A robot arm draws with a felt pen, and its positions are taught with a pointed rod. One holder grips both, upright and side by side. Origin: middle of its back face, x forward.
- Back: a flat bracket, from which two M3 screws at y ±6 enter the holder by 4 mm.
- Rod: 6 mm across, axis at x 10, set once and then locked.
- Pen: 9 mm across, axis at x 25, changed by hand without tools. An M4 thumb screw is available for it.
- The pen's tip is 84 mm below the holder's middle and takes 4.6 N from the side; the pen must not rock.
- Students use it daily, and lost threads are the usual damage.
- 100 a year.

Threads that are worked every day speak for metal, so this is a block of aluminium 6061-T6, milled from flat bar and anodised black. It measures 36 x 20 x 12 mm.

Two upright bores take the tools: 9.2 mm for the pen and 6.1 mm for the rod. The thumb screw enters from the front, where 6.4 mm of metal lies before the pen's bore, enough for nine turns of M4 thread. It presses the pen against the back of its bore over the full 12 mm of height, which stops it from rocking forward and back. From the side, where the 4.6 N come from, a plain round bore would not hold it: the pen would touch one line of a wider bore, little but friction would keep it there, and the 0.2 mm of play would let its tip swing by up to 84 x 0.2 / 12 = 1.4 mm each way. So the back of this bore is an upright vee over the full height: two flats at 90 degrees to each other, tangent to the bore, with a root radius of 2 mm. The pen lies on two lines. The side force would tip it off one of them about the bore's upper edge, 84 + 6 = 90 mm above the pen's tip, so 4.6 x 90 / 6 = 69 N from the thumb screw hold it, which fingers can give. The rod is locked by an M3 set screw from the side, out of the way of the thumb screw.

At the back are two blind M3 threads, 5 mm deep for the 4 mm that the screws enter. The side force twists the holder with 4.6 x 84 = 386 Nmm, so these screws, 12 mm apart, take 32 N each.

The model, in CadQuery:

```python
"""Pen holder."""

import math
import cadquery as cq

NEAR, FAR = -1, 1
HOLDER_TAP = 5
HOLDER_L = 36
HOLDER_W = 20
HOLDER_H = 12
HOLDER_SCREWS = 6
POINTER_AT = 10
POINTER_D = 6
PEN_AT = 25
PEN_D = 9
PEN_VEE_R = 2  # at the root of the vee behind the pen
THREAD_PITCH = {2: 0.4, 2.5: 0.45, 3: 0.5, 4: 0.7, 5: 0.8}
TAP_DRILL = {2: 1.6, 3: 2.5, 4: 3.3, 5: 4.2}


def hull(x0, r0, x1, r1):
    """Two circles on the x axis and the tangents between them."""
    slope = math.asin((r1 - r0) / (x1 - x0))
    (ax, ay), (bx, by) = [(x - r * math.sin(slope), r * math.cos(slope)) for x, r in ((x0, r0), (x1, r1))]
    return (
        cq.Workplane("XY")
        .moveTo(ax, -ay)
        .lineTo(bx, -by)
        .threePointArc((x1 + r1, 0), (bx, by))
        .lineTo(ax, ay)
        .threePointArc((x0 - r0, 0), (ax, -ay))
        .close()
    )


def tapped(y, d, depth):
    """A blind tapped hole in the end face: the drill goes three pitches further."""
    r, floor = TAP_DRILL[d] / 2, depth + 3 * THREAD_PITCH[d]
    return (
        cq.Workplane("XY", origin=(0, y, 0))
        .polyline([(0, 0), (0, d / 2), (depth, d / 2), (depth, r), (floor, r), (floor + 0.6 * r, 0)])
        .close()
        .revolve(360, (0, 0, 0), (1, 0, 0))
    )


r = (PEN_D + 0.2) / 2
# its back is a vee of 90 degrees, so that the pen lies on two lines
pen_bore = hull(PEN_AT - math.sqrt(2) * (r - PEN_VEE_R), PEN_VEE_R, PEN_AT, r).extrude(HOLDER_H / 2, both=True)
pointer_bore = (
    cq.Workplane("XY").center(POINTER_AT, 0).circle((POINTER_D + 0.1) / 2).extrude(HOLDER_H / 2, both=True)
)
pen_screw = cq.Workplane("YZ", origin=(PEN_AT, 0, 0)).circle(4 / 2).extrude(HOLDER_L - PEN_AT)
pointer_screw = cq.Workplane("XZ").center(POINTER_AT, 0).circle(3 / 2).extrude(-HOLDER_W / 2)

part = (
    cq.Workplane("XY")
    .box(HOLDER_L, HOLDER_W, HOLDER_H, centered=(False, True, True))
    .cut(pointer_bore)
    .cut(pen_bore)
    .cut(pen_screw)
    .cut(pointer_screw)
)
for s in (NEAR, FAR):
    part = part.cut(tapped(s * HOLDER_SCREWS, 3, HOLDER_TAP))

result = part
```
